On the outer side of a left-leg brace, one piece links the calf shell to the ankle hinge and anchors the lower shin strap. Seen from outside, the toes point left.

Measure from the hinge centre: forward, up, and outward from the calf shell's flat side. That side is flat up to 80 mm above the hinge, where it begins to lean out.

The foot shell's ear lies at the hinge with its outer face 1 mm out. A 1.6 mm washer covers it, and a 5 mm hinge post passes through. The frame's side stands 12.5 mm out, and screw heads must also clear it.

The strap is 34 mm wide and 1.5 mm thick, or 2.5 mm where it carries its hook tape, centred 47 mm up. It folds round its anchor 15 mm or more forward, and comes off for washing. It pulls with 80 N. The hinge may carry 75 N, half the weight of a leg.

2,000 a year; sweat and wipes.

This piece is a bearing eye and a strap anchor at once. Acetal slides well at the hinge and is tough in a thin bar; injection moulding makes both features in one shot.

The body is 6 mm thick and runs from 18 to 72 mm up, all on the flat of the shell. Three 5.2 mm holes in line take binding posts. Behind, it is cored out to a 2.5 mm face with 2 mm rims, so that the walls stay even.

The eye, radius 15, is only 3 mm thick and sits flush with the outside. That leaves 3 mm beneath it for the ear and washer. At 75 N the post presses it with 75 / (5 × 3) = 5 MPa.

The strap passes through a 4 × 36 mm slot and round a bar 6 mm wide and 3 mm thick. Under 80 N, spread over 36 mm with fixed ends, the bar sees 240 N·mm, or about 27 MPa across its thin side. Slot and tunnel open toward the two mould halves, so no slide is needed.

CAD program (CadQuery, mm):

```python
"""Far upright, on the brace's outer side. The origin is the hinge centre, level with the shell's flat side.
It is drawn as the near upright, with X forward, Y up and Z outward, then mirrored: in the result Y points down."""

import math
import cadquery as cq

WALL = 2.5
DRAFT = 1
ROOT_R = 0.8
UPRIGHT_T, UPRIGHT_FROM, UPRIGHT_TO, UPRIGHT_REAR, UPRIGHT_EYE_R, UPRIGHT_EYE_T = 6, 18, 72, -7, 15, 3
UPRIGHT_EYE_OUT = UPRIGHT_T - UPRIGHT_EYE_T  # the eye lies flush with the outside, and the foot shell's ear under it
UPRIGHT_SCREWS, RIM = [(2, z) for z in (26, 45, 64)], 2
POST_HOLE = 5.2
BAR_FROM, BAR_TO, BAR_UNDER, BAR_SLOT = 1.5, 7.5, 3, 4  # a strap's bar, from the strap's fold; the hook tape passes too
LOW_STRAP_AT = (15, 47)
SHIN_STRAP = 34
SLOPE = math.tan(math.radians(DRAFT))


def touch(x, y, side):
    """Where the tangent from a point touches the eye's circle; side is 1 for the left one, -1 for the right one."""
    way = math.atan2(y, x) + side * math.acos(UPRIGHT_EYE_R / math.hypot(x, y))
    return UPRIGHT_EYE_R * math.cos(way), UPRIGHT_EYE_R * math.sin(way)


def strap_tunnel(x, y):
    width, length, height = 2 * BAR_TO, SHIN_STRAP + 1.8, BAR_UNDER + 1
    spread = 2 * height * SLOPE
    return (
        cq.Workplane("XY", origin=(x + BAR_TO, y, -1))
        .rect(width + spread, length + spread)
        .workplane(offset=height)
        .rect(width, length)
        .loft(ruled=True)
    )


def strap_way(x, y):
    """Room for a shin strap that folds at x: the slot behind the bar, and the tunnel under it."""
    length, height = SHIN_STRAP + 2, UPRIGHT_T + 2
    spread = 2 * height * SLOPE
    return (
        cq.Workplane("XY", origin=(x + BAR_FROM - BAR_SLOT / 2, y, -1))
        .rect(BAR_SLOT, length)
        .workplane(offset=height)
        .rect(BAR_SLOT + spread, length + spread)
        .loft(ruled=True)
        .union(strap_tunnel(x, y))
    )


def upright_pocket():
    """Cores the upright out from behind, round the screws' bosses and the strap's way."""
    front = LOW_STRAP_AT[0] + BAR_TO
    profile = (
        cq.Sketch()
        .push([((UPRIGHT_REAR + front) / 2, (UPRIGHT_FROM + UPRIGHT_TO) / 2)])
        .rect(front - UPRIGHT_REAR - 2 * RIM, UPRIGHT_TO - UPRIGHT_FROM - 2 * RIM)
        .reset()
        .vertices()
        .fillet(2)
        .reset()
        .push([(LOW_STRAP_AT[0] + BAR_FROM - BAR_SLOT - RIM + 10, LOW_STRAP_AT[1])])
        .rect(20, SHIN_STRAP + 2 + 2 * RIM, mode="s")
        .reset()
        .push(UPRIGHT_SCREWS)
        .circle(POST_HOLE / 2 + RIM, mode="s")
        .reset()
        .push([(x - 10, y) for x, y in UPRIGHT_SCREWS])
        .rect(20, RIM, mode="s")
        .reset()
        .clean()
    )
    return cq.Workplane("XY").placeSketch(profile).extrude(UPRIGHT_T - WALL, taper=DRAFT)


def upright_eye():
    front, rear = (14, UPRIGHT_FROM + RIM), (UPRIGHT_REAR + 3, UPRIGHT_FROM + RIM)
    return (
        cq.Workplane("XY", origin=(0, 0, UPRIGHT_EYE_OUT))
        .moveTo(*touch(*front, -1))
        .lineTo(*front)
        .lineTo(*rear)
        .lineTo(*touch(*rear, 1))
        .threePointArc((0, -UPRIGHT_EYE_R), touch(*front, -1))
        .close()
        .extrude(UPRIGHT_EYE_T)
    )


def make_near_upright():
    front = LOW_STRAP_AT[0] + BAR_TO
    profile = cq.Sketch().rect(front - UPRIGHT_REAR, UPRIGHT_TO - UPRIGHT_FROM).vertices().fillet(4).reset()
    upright = (
        cq.Workplane("XY", origin=((UPRIGHT_REAR + front) / 2, (UPRIGHT_FROM + UPRIGHT_TO) / 2, 0))
        .placeSketch(profile)
        .extrude(UPRIGHT_T, taper=DRAFT)
        .faces(">Z")
        .edges()
        .fillet(1)
        .union(upright_eye())
    )
    # the inside corners, where the eye's underside meets the upright
    upright = (
        upright.edges()
        .filter(lambda e: abs(e.Center().z - UPRIGHT_EYE_OUT) < 0.01 and UPRIGHT_FROM < e.Center().y < UPRIGHT_FROM + RIM)
        .fillet(ROOT_R)
    )
    upright = upright.cut(upright_pocket()).cut(strap_way(*LOW_STRAP_AT))
    for at in [(0, 0, UPRIGHT_EYE_OUT)] + [(x, y, 0) for x, y in UPRIGHT_SCREWS]:
        upright = upright.cut(
            cq.Workplane(
                obj=cq.Solid.makeCone(POST_HOLE / 2, POST_HOLE / 2 + UPRIGHT_T * SLOPE, UPRIGHT_T, pnt=cq.Vector(*at))
            )
        )
    return upright


result = make_near_upright().mirror("XZ")
```
